This part holds the actuator that swings a robot's arm sideways, and joins it to the shoulder's root plate. The actuator's nose is 56 mm across and its flange 73 mm, with six M3 threads on a 66 mm circle; it is put in from outside, toward the arm. Measured from the joint's axis, the 10 mm thick root ends 62 mm away and has, at 57 mm, M4 threads 26 mm and 3 mm dowels 33 mm to each side; the dowels stand out 5 mm. Bus leads of 4 mm have to cross the part 44 mm from the axis. A cover needs three M3 threads at 52 mm, on the middle and 36 mm to each side. Peak loads are 25 N m about the axis, or 850 N across it. Two in each robot make 120 a year.

All interfaces lie in one plane, so this is a 6 mm plate of 6061-T6. It is laser cut, and the bore, dowel holes and threads are then machined. It is anodised black.

The 56 mm bore centres the actuator by its nose and is chamfered on the outside, where the nose enters. The six M3 screws come from the inner face and are countersunk, so no head reaches into the arm's gap. At 25 N m each carries 25 / 0.033 / 6 = 126 N.

The round end has a 39 mm radius, which leaves 11 mm of metal round the bore. Toward the root the plate widens to 84 mm to surround the dowels.

One dowel has a round hole, the other a slot in line with it. The 850 N acts 57 mm away, so the round hole takes about 1,120 N, or 1,120 / (3 × 5) = 75 MPa, well below yield. A 22 × 10 mm window between bore and root lets the leads through.

CAD program (build123d, mm):

```python
"""Shoulder drive cheek. It lies with its inner face up; the joint's axis is z, and the root lies toward +y."""

import math
from build123d import *

CLEAR = {3: 3.4, 4: 4.5, 5: 5.5, 6: 6.6, 8: 9, 10: 10.5}
SINK = {3: 6.72, 4: 8.96, 5: 11.2}  # ISO 10642 heads
LEAD_IN = 0.4
DOWEL_SLOT = 1
B6803 = (17, 19.9, 26, 5)
ACTUATORS = {"Roll": (62, 34, 66, 6, 46), "Elbow": (52, 28, 54, 6, 36), "Twist": (52, 53, 35, 4, 38), "Wrist": (50, 28, 35, 4, 32)}
NOSES = {"Roll": (56, 73), "Elbow": (44, 61)}
CHEEK_T = 6
SHOULDER_ROOT, SHOULDER_CHEEK, SHOULDER_CHEEK_SCREWS, SHOULDER_WINDOW = (-62, 10, 74), (42, 39), 26, (-44, 10, 22)
ROOT_W = 44
ROOT_GROOVE = (12, 54)
ELBOW_CHEEK = (46, 32)
ELBOW_CHEEK_SCREWS = (17.5, 41.3)
ELBOW_WINDOW = 36
CHEEK_DOWEL, SHOULDER_DOWELS, ELBOW_DOWELS = (3, 10), 33, 10
SHOULDER_SCREWS = [(-52, z) for z in (-36, 0, 36)]
ELBOW_SCREWS = [(-27, 23), (27, 23)]
HANGING = (Align.CENTER, Align.CENTER, Align.MAX)


def sin(a):
    return math.sin(math.radians(a))


def cos(a):
    return math.cos(math.radians(a))


def ring(circle, count=4, start=45, x=0):
    """Places on a bolt circle."""
    return [(x + circle / 2 * cos(start + 360 * k / count), circle / 2 * sin(start + 360 * k / count)) for k in range(count)]


def top(z):
    return Plane.XY.offset(z)


def holes(plane, spots, d, depth, mode=Mode.SUBTRACT):
    """Round holes into a face of the part being built; with Mode.ADD, bosses."""
    with Locations(plane), Locations(*spots):
        Cylinder(d / 2, depth, align=HANGING, mode=mode)


def sunk_holes(plane, spots, size, depth, clear=None):
    """Countersunk clearance holes."""
    with Locations(plane), Locations(*spots):
        CounterSinkHole((clear or CLEAR[size]) / 2, SINK[size] / 2, depth, 90)


def hole_and_slot(plane, spots, d, depth):
    """For a pair of dowels: a reamed hole sets the piece, and a slot in line with it stops its turning and takes up the scatter of their distance."""
    (x, y), (u, v) = spots
    holes(plane, [(x, y)], d, depth)
    with BuildSketch(plane, mode=Mode.PRIVATE) as slot, Locations((u, v)):
        SlotCenterToCenter(DOWEL_SLOT, d, math.degrees(math.atan2(v - y, u - x)))
    extrude(slot.sketch, -depth, mode=Mode.SUBTRACT)


def rounded(points, radii=()):
    """A polygon with its corners rounded."""
    outline = Face(Wire.make_polygon(points))
    for point, radius in zip(points, radii):
        if radius:
            outline = outline.fillet_2d(radius, [outline.vertices().sort_by_distance((*point, 0))[0]])
    return outline


def cheek_outline(shoulder):
    if shoulder:
        (half, radius), reach = SHOULDER_CHEEK, -SHOULDER_ROOT[0]
        corners = [(half, reach), (-half, reach), (-half, reach - 18), (-radius, 0), (radius, 0), (half, reach - 18)]
    else:
        (reach, radius), half = ELBOW_CHEEK, ROOT_W / 2 + 1
        corners = [(half, reach), (-half, reach), (-radius, reach - 19), (-radius, 0), (radius, 0), (radius, reach - 19)]
    with BuildSketch() as outline:
        add(rounded(corners, (2, 2, 10, 0, 0, 10)))
        with BuildLine():
            ThreePointArc((-radius, 0), (0, -radius), (radius, 0))
            Line((radius, 0), (-radius, 0))
        make_face()
    return outline.face()


def root_screws(shoulder):
    """Where a cheek is screwed to its root."""
    x, y = (SHOULDER_CHEEK_SCREWS, -SHOULDER_ROOT[0] - SHOULDER_ROOT[1] / 2) if shoulder else ELBOW_CHEEK_SCREWS
    return [(-x, y), (x, y)]


def root_dowels(shoulder):
    return [(k * (SHOULDER_DOWELS if shoulder else ELBOW_DOWELS), root_screws(shoulder)[0][1]) for k in (-1, 1)]


def cheek_dowels(shoulder, actuator):
    """Hole first, then slot. A cheek without an actuator stands opposite and faces this one; its order is reversed, so that the round holes of both lie in line."""
    return root_dowels(shoulder)[::1 if actuator else -1]


def case_screws(actuator):
    _, _, circle, count, _ = ACTUATORS[actuator]
    return ring(circle, count, 0 if actuator in NOSES else 45)


def lead_in(part, level, d):
    """Chamfers the mouth of a bore in the part being built."""
    chamfer([e for e in part.edges().filter_by(GeomType.CIRCLE) if abs(e.radius - d / 2) < 0.01 and abs(e.arc_center.Z - level) < 0.01], LEAD_IN)


shoulder = True
actuator = "Roll"

face, bore = top(CHEEK_T), NOSES[actuator][0] if actuator else B6803[2]
with BuildPart() as part:
    with BuildSketch():
        add(cheek_outline(shoulder))
        with Locations((0, -SHOULDER_WINDOW[0] if shoulder else ELBOW_WINDOW + 10)):  # the leads' way
            RectangleRounded(*((SHOULDER_WINDOW[2], SHOULDER_WINDOW[1]) if shoulder else (ROOT_GROOVE[0], 20)), 2, mode=Mode.SUBTRACT)
    extrude(amount=CHEEK_T)
    holes(face, [(0, 0)], bore, CHEEK_T)
    lead_in(part, 0 if actuator else CHEEK_T, bore)
    if actuator:
        sunk_holes(face, case_screws(actuator), 3, CHEEK_T)
    holes(face, root_screws(shoulder), CLEAR[4], CHEEK_T)
    hole_and_slot(face, cheek_dowels(shoulder, actuator), CHEEK_DOWEL[0], CHEEK_T)
    holes(face, [(z, -x) for x, z in SHOULDER_SCREWS] if shoulder else ELBOW_SCREWS, 3, CHEEK_T)

result = part.part
```
